Inside a boiler, this part carries a 0.62 kg gas valve in front of the heat exchanger, and also a spark generator and a clip for a vent tube. Take x from the case's centreline, y from the wall and z from the case's bottom: the exchanger offers two M5 threads in faces at y 120, at (-118, 305) and (-72, 350) in x and z; the valve stands at x -112, y 165 with its base at z 291.5, two M5 threads in that base at x -90, y 149 and 181, and a pipe nut 23 across flats passing down below it. The generator's screws, 4.2 mm self-tapping, are at (-118, 398) and (-66, 398), the clip's at (-62, 380), and a flue duct limits the width at x -40; 100,000 are made a year.

All the fixings lie on one upright and one level plane, so an L of folded sheet does the job. It is galvanised DX51D, 1.5 mm thick, made in a progressive die and tumbled to take off the burrs.

The part is 75 wide, from x -131 to -56, which stays clear of the flue duct. The upright lies on the exchanger's faces and reaches z 412, above the generator's screws. The shelf runs forward to y 193 under the valve.

The valve's 6 N acts 44 mm from the upright, so the fold sees 6 × 44 / (75 × 1.52²/6) = 9 MPa.

A 28 mm hole in the shelf lets the pipe nut through, which is 26.6 mm over its corners. M5 screws get 5.5 mm holes, and the self-tapping screws 3.3 mm pilots, so they need no nuts behind.

CAD program (FreeCAD, mm):

```python
"""Gas bracket. The wall is y = 0 and the front lies toward -y, so the brief's y 120 is -120 here; x runs to the right, seen from the front, and z up from the case's bottom."""

import FreeCAD as App
import Part
from FreeCAD import Vector

BRACKET_T = 1.52
BEND_R = 2
SHEET_PILOT = 3.3
HEAT_X = -56
HEAT_Y = -66
HEAT_Z = 255
BRACKET_MOUNTS = [(-62, 50), (-16, 95)]
BOSS_FACE = 54  # from the exchanger's middle plane
GAS_X, GAS_Y = -112, -165
SHELF_Z = 291.5
VALVE_SCREWS = [(22, -16), (22, 16)]
SPARK, SPARK_SCREW = (-92, 398), 26
VENT_CLIP = (-62, 380)


def fillet_at(shape, radius, point):
    """Round the edge whose middle is nearest to point."""
    edge = min(shape.Edges, key=lambda e: e.CenterOfMass.distanceToPoint(point))
    return shape.makeFillet(radius, [edge])


def folded(line, t, start, end):
    """Sheet of thickness t folded along an upright, then level middle line in the YZ plane, from start to end along x."""
    (y, top), (_, z), (front, _) = line
    h = t / 2
    middle = (start + end) / 2
    outline = [(y + h, top), (y + h, z - h), (front, z - h), (front, z + h), (y - h, z + h), (y - h, top)]
    profile = Part.makePolygon([Vector(start, a, b) for a, b in outline + outline[:1]])
    sheet = Part.Face(profile).extrude(Vector(end - start, 0, 0))
    sheet = fillet_at(sheet, BEND_R, Vector(middle, y - h, z + h))
    return fillet_at(sheet, BEND_R + t, Vector(middle, y + h, z - h))


GAS_BRACKET_X, GAS_BRACKET_Y = (-131, -56), HEAT_Y - BOSS_FACE - BRACKET_T / 2
GAS_BRACKET_LINE = [(GAS_BRACKET_Y, 412), (GAS_BRACKET_Y, SHELF_Z - BRACKET_T / 2), (GAS_Y - 28, SHELF_Z - BRACKET_T / 2)]
SPARK_SCREWS = [(SPARK[0] + x, SPARK[1]) for x in (-SPARK_SCREW, SPARK_SCREW)]
GAS_BRACKET_HOLES = {5.5: [(HEAT_X + x, HEAT_Z + z) for x, z in BRACKET_MOUNTS], SHEET_PILOT: [*SPARK_SCREWS, VENT_CLIP]}
SHELF_HOLES = {28: [(GAS_X, GAS_Y)], 5.5: [(GAS_X + x, GAS_Y + y) for x, y in VALVE_SCREWS]}

bracket = folded(GAS_BRACKET_LINE, BRACKET_T, *GAS_BRACKET_X)
for d, points in GAS_BRACKET_HOLES.items():
    for x, z in points:
        bracket = bracket.cut(Part.makeCylinder(d / 2, 6, Vector(x, GAS_BRACKET_Y - 3, z), Vector(0, 1, 0)))
for d, points in SHELF_HOLES.items():
    for x, y in points:
        bracket = bracket.cut(Part.makeCylinder(d / 2, 6, Vector(x, y, SHELF_Z - 3)))

result = bracket
Part.show(result)
```
